Inside one tower of a laboratory robot, mains parts need a compartment with a floor and a lid. One design should serve as both: 400 a year.

Measure outward from the tower's painted steel inner wall, and back from the inside of its front wall.
- The inner wall has two M4 threads, at 51 and 136 mm back, 14 mm below the closing surface. It is 2 mm thick, and nothing may stand out beyond it.
- At the floor, a connector panel closes the outer side at 119 mm, from 33 to 161 mm back. Elsewhere, and all along the lid, the tower's own side stands at 120 to 122 mm.
- At the rear, the inner wall has a flange that begins 187 mm back and reaches 24 mm outward. A cover closes the rear at 189 mm.
- The front outer corner of the tower is bent, with a 2 mm inside radius.
- The piece must be earthed through the painted wall. It carries only its own weight.

A sheet with one flange closes the space and gives the screws something to hold. I use 2 mm aluminium 5052-H32, laser-cut and bent once, and leave it unpainted so that lock washers under the screw heads find bare metal; they and the threads make the earth connection. The wall's threads must be free of paint for this: mask them, or cut them after painting.

The screws are M4 x 5, each with a 0.5 mm plain steel washer between its head and the lock washer. Without it, flange, lock washer and wall come to 2 + 0.9 + 2 = 4.9 mm, and the screws stand out beyond the wall by 0.1 mm. With it they come to 5.4 mm, and each screw's end lies 0.4 mm inside the wall's far face. That leaves 1.6 mm of thread in the wall, just over two turns, which is enough for a piece that carries only its own weight.

The flange is 22 mm deep, with two 4.5 mm holes 14 mm below the top.

The outline follows the tower closely: 0.5 mm from the front wall, 1.5 mm from the connector panel (2.5 to 4.5 mm from the tower's side where there is no panel) and 0.5 mm from the rear cover. At the rear only a tab reaches the cover. It starts 25 mm from the inner wall and so passes the wall's own flange by 1 mm. The front outer corner has a 3 mm radius and passes inside the tower's bend.

Nothing is handed between floor and lid, so both are the same piece at two heights.

The model, in FreeCAD:

```python
"""Partition, in the machine's coordinates: the inner wall's face is at x = 324, the inside of the front wall at y = 214, and the closing surface at z = 0."""

import math

import FreeCAD as App
import Part
from FreeCAD import Vector

X, Y, Z = Vector(1, 0, 0), Vector(0, 1, 0), Vector(0, 0, 1)
CLEAR = {2: 2.4, 2.5: 2.9, 3: 3.4, 4: 4.5, 5: 5.5, 6: 6.6}
TOWER_Y = 212
SKIN_Y = 403
FRAME_X = 446
SHEET_T = 2
TOWER_X = 322
PARTITION_BOLTS = [(265, -14), (350, -14)]


def folded(span, wall, edge, bottom, thickness):
    """Sheet along a centre line, bent at an inside radius of one thickness."""
    y = span[0]
    outer, inner = wall - thickness / 2, wall + thickness / 2
    bend_x, bend_z = inner + thickness, -2 * thickness

    def bend(radius, angle):
        a = math.radians(angle)
        return Vector(bend_x + radius * math.cos(a), y, bend_z + radius * math.sin(a))

    outside = [bend(2 * thickness, a) for a in (180, 135, 90)]
    inside = [bend(thickness, a) for a in (90, 135, 180)]
    end = [Vector(edge, y, 0), Vector(edge, y, -thickness)]
    foot = [Vector(inner, y, bottom), Vector(outer, y, bottom)]
    section = Part.Wire([
        Part.LineSegment(foot[1], outside[0]).toShape(),
        Part.Arc(*outside).toShape(),
        Part.LineSegment(outside[2], end[0]).toShape(),
        Part.LineSegment(end[0], end[1]).toShape(),
        Part.LineSegment(end[1], inside[0]).toShape(),
        Part.Arc(*inside).toShape(),
        Part.LineSegment(inside[2], foot[0]).toShape(),
        Part.LineSegment(foot[0], foot[1]).toShape(),
    ])
    return Part.Face(section).extrude(Y * (span[1] - span[0]))


def block(xs, ys, zs):
    return Part.makeBox(xs[1] - xs[0], ys[1] - ys[0], zs[1] - zs[0], Vector(xs[0], ys[0], zs[0]))


wall, edge = TOWER_X + 1.5 * SHEET_T, FRAME_X - 4.5
sheet = folded((TOWER_Y + 6, SKIN_Y - 5), wall, edge, -22, SHEET_T)

flat = block((TOWER_X + 8, edge), (TOWER_Y + 2.5, SKIN_Y - 5), (-SHEET_T, 0))
corner = Vector(edge, TOWER_Y + 2.5, -SHEET_T / 2)
flat = flat.makeFillet(3, [e for e in flat.Edges if e.CenterOfMass.distanceToPoint(corner) < 0.01])

tab = block((TOWER_X + 27, edge), (SKIN_Y - 5, SKIN_Y - 0.5), (-SHEET_T, 0))
partition = sheet.multiFuse([flat, tab]).removeSplitter()

for y, z in PARTITION_BOLTS:  # for M4 x 5 screws, each with a plain washer of 0.5 over its lock washer, so that none stands out beyond the wall
    partition = partition.cut(Part.makeCylinder(CLEAR[4] / 2, SHEET_T, Vector(TOWER_X + SHEET_T, y, z), X))

result = partition
Part.show(result)
```
